Between a rover's 2 mm body wall and the axle housing of its wheel sits this part, which carries the gearmotor and stops the axle's ball bearing from moving inward. With the wall's outer face as datum, the 42 mm gearhead comes through a 42.4 mm hole and ends at the datum, with a 28 x 2 mm boss and four M4 threads on a 35 mm circle; four M5 screws go through the wall into an 8 mm threaded plate behind it, on a 60 mm circle at 45°, with their heads on this part in open 9.5 mm holes of the housing's flange; the housing's 72 mm flange lies 8 mm out, with a 42 mm bore, an O-ring of 45 mm bore in its face and four M5 screws on the same circle at 0°; the bearing's 42 mm outer ring starts at 10.2 mm, its circlip turns inside 33 mm from 9 mm outward, and the 25 mm axle starts at 7 mm. The motor reacts with 20 N m at peak, a blow on the wheel with 240 N m at the wall, mud and water stand outside, and the yearly need is forty.

Everything that the wheel does to the body passes through this disc, and it also has to seal. I turn it from 6061-T6 and mill the holes. It fills the 8 mm between wall and housing at 72 mm diameter, so wall and housing bear on it fully.

The gearhead screws to a 4 mm floor. At 20 N m each M4 takes 20 / (4 × 0.0175) = 286 N. Their heads lie in 8 mm pockets, clear of the turning circlip.

A lip rises to 10 mm and leaves the bearing 0.2 mm of float. It is 41.8 mm across in the 42 mm bore. That play is deliberate: the motor shaft centres itself in the axle first, and then the screws between housing and mount are tightened. A close fit here would fight the shaft.

An O-ring groove in the wall face surrounds the large hole. The four wall screws lie outside it and pierce the hull, so each has a small O-ring pocket of its own. That stops water between the faces, but not along the screws: their heads stand wet, and a ring of 6 mm bore leaves the 5 mm shank free. Along a dry thread water gets into the hull, so I have these four screws put in with thread sealant over the full 8 mm of the plate's thread, fresh each time they have been out.

The part in FreeCAD (millimetres):

```python
"""Motor mount. Carries the gearhead and shuts the ball bearing in. Its lip has play in the housing, so the axle's socket
centres the gearhead by its shaft before the screws between housing and mount are tightened."""

import math
import FreeCAD as App
import Part
from FreeCAD import Vector

CLEAR = {3: 3.4, 4: 4.5, 5: 5.5, 8: 9, 12: 12.2, 16: 16.2}  # clearance holes by thread
SOCKET_BEARING = (25, 42, 9, 30.4)  # 6905-2RS, 4.55 kN static; it locates the axle both ways
MOUNT_T, MOUNT_FLOOR, MOUNT_BORE, MOUNT_LIP, MOUNT_PLAY, HEAD_POCKET = 8, 4, 37, 2, 0.2, 8
HOUSING_FLANGE_D = 72
HOUSING_PCD = 60
WALL_SCREWS, MOUNT_SCREWS = 45, 0  # first of four on that circle: mount to wall, housing to mount
HOUSING_RING, SCREW_RING, RING_CORD, RING_GROOVE = 45, 6, 1.5, (2, 1.15)  # O-ring bores, cord; groove width and depth
RING_POCKET = SCREW_RING + RING_CORD + RING_GROOVE[0]
MOTOR_PCD = 35
MOTOR_BOSS = (28, 2)
SLIP = 0.04


def outline(corners):
    """A face in the XZ plane through corners, which may be chamfered (a negative size)."""
    places = [Vector(c[0], 0, c[1]) for c in corners]
    points = []
    for i, corner in enumerate(corners):
        here = places[i]
        if len(corner) == 3:
            for other in (places[i - 1], places[(i + 1) % len(places)]):
                points.append(here + (other - here).normalize() * -corner[2])
        else:
            points.append(here)
    return Part.Face(Part.makePolygon(points + points[:1]))


def bolt_circle(pcd, count, start=45):
    return [(pcd / 2 * math.cos(a), pcd / 2 * math.sin(a)) for a in (math.radians(start + 360 * k / count) for k in range(count))]


def ring_groove(bore, z, way):
    """The section of the groove for an O-ring of that bore, in a face at z."""
    r, (width, depth) = (bore + RING_CORD) / 2, RING_GROOVE
    return outline([(r - width / 2, z), (r + width / 2, z), (r + width / 2, z + way * depth), (r - width / 2, z + way * depth)])


def motor_mount_section():
    pilot, flange, lip, bore, top = (MOTOR_BOSS[0] + SLIP) / 2, HOUSING_FLANGE_D / 2, (SOCKET_BEARING[1] - MOUNT_PLAY) / 2, MOUNT_BORE / 2, MOUNT_T + MOUNT_LIP
    return [(pilot, 0, -0.3), (flange, 0, -0.5), (flange, MOUNT_T, -0.3), (lip, MOUNT_T), (lip, top, -0.4), (bore, top, -0.3), (bore, MOUNT_FLOOR), (pilot, MOUNT_FLOOR)]


def cylinders(places, radius, z, height):
    return [Part.makeCylinder(radius, height, Vector(x, y, z)) for x, y in places]


origin, axis = Vector(0, 0, 0), Vector(0, 0, 1)
mount = outline(motor_mount_section()).revolve(origin, axis, 360)
mount = mount.cut(ring_groove(HOUSING_RING, 0, 1).revolve(origin, axis, 360))
mount = mount.rotated(origin, axis, 45)  # the seam of the lip falls in a head pocket

wall_screws = bolt_circle(HOUSING_PCD, 4, WALL_SCREWS)
holes = cylinders(wall_screws, CLEAR[5] / 2, -1, MOUNT_T + 2)
holes += cylinders(wall_screws, RING_POCKET / 2, 0, RING_GROOVE[1])  # an O-ring round each screw seals the face; thread sealant seals the screw
holes += cylinders(bolt_circle(HOUSING_PCD, 4, MOUNT_SCREWS), 2.5, -1, MOUNT_T + 2)  # M5
motor_screws = bolt_circle(MOTOR_PCD, 4)
holes += cylinders(motor_screws, CLEAR[4] / 2, -1, MOUNT_T + 2)
holes += cylinders(motor_screws, HEAD_POCKET / 2, MOUNT_FLOOR, MOUNT_T)
for hole in holes:
    mount = mount.cut(hole)

result = mount.removeSplitter()
Part.show(result)
```
